- Closes the rear of a servo motor and carries its rear bearing, brake and encoder. Datum: the frame's rear end, on the axis, z rearward.
- Frame: 80 mm square with recessed corners, bore 73; M4 threads at (−21.5, 35) and its quarter turns.
- Bearing ring 35 × 11 from z −2.5, with a 0.5 shim behind it. A circlip on the shaft sweeps 21.5 mm, to z 9.5.
- Brake: flat face at z −4.5; its 34.94 mm pilot reaches 2.03 further and must clamp the ring. M3 threads on a 63 circle at 30, 150 and 270°.
- Encoder base: sits at z 7, bore 41.2; three M2.5 studs reach 4 mm in, on a 57 circle at 0, 120 and 240°.
- Cover: gasket at z 7; M3 screws at (20.5, 33.5) and its quarter turns.
- Loads: 114 N radial, 237 N rearward, 4.1 N m from the brake.
- Water jets outside; 105 °C.
- 30,000 a year.

Bearing, brake and encoder must share one axis, so I put their seats in one piece. At this volume it is die cast in A380, then turned at the seats, drilled and tapped.

The bearing seat is 35.01 mm wide and 13.5 deep: 2 for the brake's pilot, 11 for the ring and 0.5 for the shim. The 2.03 mm pilot therefore meets the ring 0.03 before the brake seats, and clamps it. An undercut lets the shim lie flat, and a 30 mm relief behind it keeps the shoulder on the outer ring and gives the circlip room.

A 72.97 mm spigot centres the bracket in the frame. Its groove, 1.2 deep, squeezes a 1.5 mm O-ring by 19%. The 41 mm boss centres the encoder and leaves 3 mm of wall round the bearing, 2.6 at the undercut.

Between boss and rim the back is cored down to a 4 mm web, which the brake's screws clamp. Ribs tie the three encoder bosses to the middle, and their threads are blind.

The part in CadQuery (millimetres):

```python
"""Rear bracket, built from the frame's rear end, with z rearward.

Sizes whose names end in _Z are stations from the motor's mounting face, which lies 116 ahead of that end.
"""

import math
import cadquery as cq

SIDE = 80
CAST_DRAFT = 2
CORE_DRAFT = 3
CAST_R = 0.8
LEAD_IN = 0.5
LOBE_AT = (21.5, 35)
LOBE_R = 5
RECESS_R = 5.5
FRAME_END_Z = 116
TIE_HOLE = 4.5
M3 = 3
M3_HOLE = 3.4
DRILL_PAST = 1.5
SPIGOT_PLAY = 0.03
REAR_BORE = 73
CORD_GROOVE_W = 2
CORD_GROOVE_DEEP = 1.2
CORD_LAND = 1.3
REAR_BEARING = (15, 35, 11)
SEAT_PLAY = 0.01  # housing seats H6
REAR_SEAT_D = REAR_BEARING[1] + SEAT_PLAY
BEARING_SHIM = (25, 35, 0.5)  # DIN 988, behind the bearing's outer ring; picked in steps of 0.05 to suit the bearing's width, for a nip of 0.02 to 0.07
SEAT_UNDERCUT = (0.4, 1.1)  # depth, width; it lets the shim lie flat on the shoulder
RING_RELIEF_D = 30  # shoulder and pilot bear on the outer ring only
REAR_BEARING_Z = 113.5
CLIP_Z = REAR_BEARING_Z + REAR_BEARING[2]
SHOULDER_Z = CLIP_Z + BEARING_SHIM[2]
CLIP_ROOM = 1.2  # behind the shoulder
RIB_T = 2.5
BRAKE_SEAT_Z = 111.5
BRAKE_CIRCLE = 63
SPACER_TURN = 30
REAR_T = 7
WEB_T = 4
REAR_POCKET_D = 67.5
REAR_BOSS_D = 41
REAR_BOSS_Z = 128.5
REAR_HOLE = 22
POST_CIRCLE = 57
POST_BOSS_D = 7
POST_SCREW = 2.5
POST_DRILL = 2.05
POST_THREAD = 5.5
SPOT_FACE_D = 6  # for the heads of the brake's screws
COVER_SCREW_AT = (33.5, 20.5)


def tan(degrees):
    return math.tan(math.radians(degrees))


def polar(radius, degrees):
    return radius * math.cos(math.radians(degrees)), radius * math.sin(math.radians(degrees))


def turned(point, degrees):
    c, s = polar(1, degrees)
    return point[0] * c - point[1] * s, point[0] * s + point[1] * c


def pinwheel(point):
    return [turned(point, 90 * k) for k in range(4)]


TIE_SPOTS = pinwheel((-LOBE_AT[0], LOBE_AT[1]))
COVER_SPOTS = pinwheel(COVER_SCREW_AT[::-1])
SPACER_SPOTS = [polar(BRAKE_CIRCLE / 2, SPACER_TURN + 120 * k) for k in range(3)]
POST_SPOTS = [polar(POST_CIRCLE / 2, 120 * k) for k in range(3)]


def half_section(*points):
    """A closed outline through (radius, z) points, to be revolved about z."""
    return cq.Workplane("XZ").polyline(points).close()


def body_section(inset=0):
    """The square with recessed corners that frame, rear bracket and cover share."""
    half, recess = SIDE / 2 - inset, LOBE_AT[0] + LOBE_R - inset
    side = [(half, -recess), (half, recess), (recess, recess)]
    corners = [turned(point, 90 * k) for k in range(4) for point in side]
    return (
        cq.Sketch()
        .polygon([*corners, corners[0]])
        .vertices("not (>X or <X or >Y or <Y)")
        .fillet(RECESS_R + inset)
        .reset()
        .vertices(">X or <X or >Y or <Y")
        .fillet(LOBE_R - inset)
        .reset()
    )


def drafted_body(inset, long, draft):
    """The body's section from z = 0 to long, narrowing by its draft."""
    top = body_section(inset + long * tan(draft)).moved(cq.Location(cq.Vector(0, 0, long)))
    return cq.Workplane("XY").placeSketch(body_section(inset), top).loft(ruled=True)


def cord_groove(radius, tip, way):
    """A spigot's outline from its tip, at z = tip, past its O-ring groove; way is the sign of z toward its root."""
    first, floor = tip + way * CORD_LAND, radius - CORD_GROOVE_DEEP
    second = first + way * CORD_GROOVE_W
    return [(radius - LEAD_IN, tip), (radius, tip + way * LEAD_IN), (radius, first), (floor, first), (floor, second), (radius, second)]


def tapped(d, deep, drill, drilled):
    """A blind tapped hole from z = 0 toward +z, with the drill's point."""
    return half_section((0, 0), (d / 2, 0), (d / 2, deep), (drill / 2, deep), (drill / 2, drilled), (0, drilled + drill / 2 / tan(70))).revolve()


def rear_pocket():
    """The room in the back of the rear bracket, between ribs and screw bosses."""
    floor, lean = BRAKE_SEAT_Z + WEB_T - FRAME_END_Z, tan(CORE_DRAFT)
    deep = REAR_T + 1 - floor
    pocket = half_section(
        (REAR_BOSS_D / 2 + 1, floor),
        (REAR_POCKET_D / 2, floor),
        (REAR_POCKET_D / 2 + deep * lean, floor + deep),
        (REAR_BOSS_D / 2 + 1 - deep * lean, floor + deep),
    ).revolve()
    post_r = POST_BOSS_D / 2 + deep * lean
    post = (
        cq.Workplane("XY", origin=(POST_CIRCLE / 2, 0, floor))
        .moveTo(0, post_r)
        .threePointArc((-post_r, 0), (0, -post_r))
        .lineTo(POST_BOSS_D, -post_r)
        .lineTo(POST_BOSS_D, post_r)
        .close()
        .extrude(deep, taper=CORE_DRAFT)
    )
    rib = (
        cq.Workplane("XY", origin=(POST_CIRCLE / 2 - 13 / 2, 0, floor))
        .rect(13, RIB_T + 2 * deep * lean)
        .extrude(deep - 3, taper=CORE_DRAFT)
    )
    for k in range(3):
        pocket = pocket.cut(post.rotate((0, 0, 0), (0, 0, 1), 120 * k))
        pocket = pocket.cut(rib.rotate((0, 0, 0), (0, 0, 1), 120 * k))
    # all edges but those of the mouth
    return pocket.edges("not >Z").fillet(CAST_R)


def rear_bore():
    """Bearing seat, shoulder, room for the circlip and shaft passage, measured from the frame's end."""
    seat, relief, front, floor = REAR_SEAT_D / 2, RING_RELIEF_D / 2, BRAKE_SEAT_Z - FRAME_END_Z, SHOULDER_Z - FRAME_END_Z
    return [(seat + LEAD_IN, front), (seat, front + LEAD_IN), (seat, floor), (relief, floor), (relief, floor + CLIP_ROOM), (REAR_HOLE / 2, floor + CLIP_ROOM), (REAR_HOLE / 2, REAR_BOSS_Z - FRAME_END_Z)]


def drilled_at(spots, d, z, long):
    """Cylinders to cut away, from z upward."""
    return cq.Workplane("XY", origin=(0, 0, z)).pushPoints(spots).circle(d / 2).extrude(long)


spigot, front, end = (REAR_BORE - SPIGOT_PLAY) / 2, BRAKE_SEAT_Z - FRAME_END_Z, REAR_BOSS_Z - FRAME_END_Z
bracket = (
    drafted_body(0, REAR_T, CAST_DRAFT)
    .union(half_section((0, front), *cord_groove(spigot, front, 1), (spigot, 0), (0, 0)).revolve())  # spigot
    .union(half_section((0, REAR_T), (REAR_BOSS_D / 2, REAR_T), (REAR_BOSS_D / 2, end - LEAD_IN), (REAR_BOSS_D / 2 - LEAD_IN, end), (0, end)).revolve())  # the encoder's pilot
    .cut(rear_pocket())
    .cut(half_section((0, front), *rear_bore(), (0, end)).revolve())
    .cut(drilled_at([(0, 0)], REAR_SEAT_D + 2 * SEAT_UNDERCUT[0], SHOULDER_Z - FRAME_END_Z - SEAT_UNDERCUT[1], SEAT_UNDERCUT[1]))
    .cut(drilled_at(TIE_SPOTS, TIE_HOLE, 0, REAR_T))
    .cut(drilled_at(COVER_SPOTS, M3, 0, REAR_T))
    .cut(drilled_at(SPACER_SPOTS, M3_HOLE, front, WEB_T))
    .cut(drilled_at(SPACER_SPOTS, SPOT_FACE_D, front + WEB_T, end))
)
post_hole = tapped(POST_SCREW, POST_THREAD, POST_DRILL, POST_THREAD + DRILL_PAST).rotate((0, 0, 0), (1, 0, 0), 180)
for spot in POST_SPOTS:
    bracket = bracket.cut(post_hole.translate((*spot, REAR_T)))

result = bracket
```
